Job: keep dust out of the ball track of a linear slide, and grease in. One wiper rides at each corner of the moving carriage and rubs on the fixed steel ridge at up to 20 mm/s, in light oil mist.

Section of the ridge, y from the slide's centre line and z from its underside: top at z 23.5, inner face y 16, outer face y 20, with 0.3 mm chamfers along both top edges. In the outer face is a 90 degree groove that touches a 3 mm ball centred at y 20.5, z 20.5. A slot 1.5 high at its root goes in to y 17.6.

The wiper lies in a plastic seat 0.4 mm deep, open toward the ridge, that spans y 15.3 to 28.5 and z 18.4 to 25.1 with 0.7 mm corners. A flat steel plate closes it. We use 2,000 a year.

Grease and oil mist point to nitrile rubber. The shape is a flat profile, so it is cut from 0.5 mm sheet. That is 0.1 mm more than the seat's depth, but the closing plate can't hold the wiper by squeezing it: rubber keeps its volume, so with a fifth off its thickness it must spread by a quarter, and even 0.1 mm of play round it would take up only about a twentieth. The rest would drive the lip hard against the ridge or hold the plate off. So the designer of the end cap, which has the seat in it, is asked to make the seat 0.6 mm deep, because 0.5 mm sheet can come 0.1 mm thick and nitrile swells a little in oil. Its walls must rise by 0.2 mm and its floor stay, as the wire that retains the balls lies flush with the floor. The wiper is drawn for that deeper seat and must not be fitted in the 0.4 mm one. Its outer edges meet the seat's walls, with 0.7 mm corners like the seat's, and the walls hold it against the ridge without glue; with 0.1 mm of play it could back off until the lip no longer pressed on the steel.

The lip follows the ridge along its top and outer face and down into the groove. It overlaps the steel by 0.1 mm on each of these faces, including both flanks where the balls run. That is enough to keep touching as the rubber wears a little, and, once the seat is deepened, light enough not to load the drive much. At the ridge's chamfered outer edge, a square corner in the lip would miss the steel by 0.07 mm and let dust by. That corner is therefore filled with a 0.24 mm chamfer, which overlaps the steel by 0.1 mm there too. A tongue 1.5 mm high fills the slot at the groove's root, which would otherwise be an open path for dirt.

As the outer edges have no play, the piece is pressed in flat by hand before the plate goes on.

The model, in CadQuery:

```python
"""Wiper. Its x and y are the slide's y and z; its thickness runs along z."""

import math
import cadquery as cq

RIDGE_Z = 23.5
RIDGE_OUT = 20
RIDGE_IN = 16
RIDGE_EDGE = 0.3
BALL_D = 3
BALL_Y, BALL_Z = 20.5, 20.5
RELIEF_W = 1.5
BASE_RELIEF = 2.9
WIPER_T = 0.5
WIPER_PRESS = 0.1
WIPER_Y = 28.5  # the outer edges and corners are the seat's own, so that its walls hold the wiper
WIPER_Z = (18.4, 25.1)
WIPER_R = 0.7


def wiper_corners():
    """The lip follows the ridge's top, its outer face and the raceway, down into the relief."""
    (low, high), side, top, half = WIPER_Z, RIDGE_OUT - WIPER_PRESS, RIDGE_Z - WIPER_PRESS, RELIEF_W / 2
    edge = RIDGE_EDGE - (2 - math.sqrt(2)) * WIPER_PRESS  # fills the lip's corner, to press on the ridge's chamfer too
    apex = BALL_Y - (BALL_D / 2 + WIPER_PRESS) * math.sqrt(2)
    tongue = [(side, side - apex), (apex + half, half), (BALL_Y - BASE_RELIEF, half)]
    return [(side, low), (WIPER_Y, low), (WIPER_Y, high), (RIDGE_IN, high), (RIDGE_IN, top), (side - edge, top), (side, top - edge),
            *[(y, BALL_Z + z) for y, z in tongue], *[(y, BALL_Z - z) for y, z in reversed(tongue)]]


wiper = (
    cq.Workplane("XY")
    .polyline(wiper_corners())
    .close()
    .extrude(WIPER_T)
    .edges("|Z")
    .edges(">X")
    .fillet(WIPER_R)
)

result = wiper
```
